One upright panel in a robot suitcase carries the electronics and passes 8 N m from two plywood uprights, 6.35 mm thick with outer faces 100 mm apart, to two brackets that take screws 83 mm either side of the centre line, 154 and 362 mm above the floor. The uprights meet its front between 128 and 376 mm and can be cut to suit. On its back go a power board of 96 x 120 mm with six holes, 44 mm either side at heights of 162, 206 and 274 mm; a computer centred at 374 mm, with holes 76 x 52 mm apart; two 40 x 60 mm motor controllers without holes; and a 50 mm deep hood over them all. A switch box begins 113 mm from the centre line, but for a pad behind the panel that reaches in to 108.4 mm to meet the hood's side, and two battery packs, 52 to 72 mm either side and 70 to 114 mm high, must be kept from sliding forward; ten are needed a year.

The bracket screws lie 208 mm apart in height, so 8 N m is only 38 N a row. Laser-cut plywood 4 mm thick takes that, insulates, and is easily cut anew when a board changes.

The panel is 216 mm wide, which stays 5 mm clear of the switch box's wall and leaves a hood of the same width 0.4 mm from the pad, and runs from 128 to 420 mm. Two tabs, 20 mm wide, reach down to 84 mm in front of the packs and stop them.

Each upright enters four slots and is glued. The slots leave gaps at 162, 206 and 274 mm, because the power board's holes lie on the same line.

Holes of 3.4 mm take M3 screws for the boards' standoffs and for six hood posts near the edges. The bracket screws get 4 mm holes. The controllers have no holes, so each lies between two pairs of small slots, 44 mm apart, for cable ties.

The part in FreeCAD (millimetres):

```python
"""Tray, laid on its front: x runs from the centre line, and y is the height above the floor."""

import FreeCAD as App
import Part
from FreeCAD import Vector

SIDES = (1, -1)
SCREW_HOLE = 4
BRACKET_Z = (146, 354)
BRACKET_SCREW_X = 83
BRACKET_TRAY_Z = 8
PLY, FRAME_HALF, FINGER_PLAY = 6.35, 50, 0.15
KNEE_FINGERS = [(136, 148), (176, 196), (236, 256), (344, 368)]
TRAY_T, TRAY_HALF, TRAY_FROM, TRAY_TO, TRAY_TAB_X, TRAY_TAB_TO = 4, 108, 128, 420, (54, 74), 84
POWER_AT = (0, 240)
POWER_HOLE_X, POWER_HOLE_Y = 44, (34, -34, -78)
POWER_HOLES = [(side * POWER_HOLE_X, y) for y in POWER_HOLE_Y for side in SIDES]
COMPUTER_AT = (0, 374)
COMPUTER_HOLES = (76, 52)
ESC_X = 78
ESC_Y = 213
ESC_W = 40
TIE_Y = 15
TIE_W = 3.6
HOOD_POSTS = [(side * 99, y) for y in (152, 282, 411) for side in SIDES]


def corners(centre, size):
    return [(centre[0] + a * size[0] / 2, centre[1] + b * size[1] / 2) for b in SIDES for a in SIDES]


def block(centre, width, height):
    return Part.makeBox(width, height, TRAY_T, Vector(centre[0] - width / 2, centre[1] - height / 2, 0))


def rounded_block(centre, width, height, radius):
    box = block(centre, width, height)
    return box.makeFillet(radius, [e for e in box.Edges if e.BoundBox.ZLength > TRAY_T / 2])


def hole(centre, radius):
    return Part.makeCylinder(radius, TRAY_T, Vector(centre[0], centre[1], 0))


STANDOFFS = [(POWER_AT[0] + x, POWER_AT[1] + y) for x, y in POWER_HOLES] + corners(COMPUTER_AT, COMPUTER_HOLES)
TRAY_SCREWS = [(side * BRACKET_SCREW_X, z + BRACKET_TRAY_Z) for z in BRACKET_Z for side in SIDES]
TIES = [(side * ESC_X, ESC_Y + row * TIE_Y) for side in SIDES for row in SIDES]

tray = rounded_block((0, (TRAY_FROM + TRAY_TO) / 2), 2 * TRAY_HALF, TRAY_TO - TRAY_FROM, 8)
for side in SIDES:  # front stops for the packs
    tray = tray.fuse(rounded_block((side * sum(TRAY_TAB_X) / 2, TRAY_FROM),
                                   TRAY_TAB_X[1] - TRAY_TAB_X[0], 2 * (TRAY_FROM - TRAY_TAB_TO), 4))
tray = tray.removeSplitter()

cuts = [hole(at, 1.7) for at in STANDOFFS + HOOD_POSTS]
cuts += [hole(at, SCREW_HOLE / 2) for at in TRAY_SCREWS]
for x, y in TIES:
    for side in SIDES:
        cuts.append(block((x + side * (ESC_W + 4) / 2, y), 4, TIE_W + 1.4))
for start, end in KNEE_FINGERS:
    for side in SIDES:
        cuts.append(block((side * (FRAME_HALF - PLY / 2), (start + end) / 2),
                          PLY + FINGER_PLAY, end - start + FINGER_PLAY))

result = tray.cut(cuts)
Part.show(result)
```
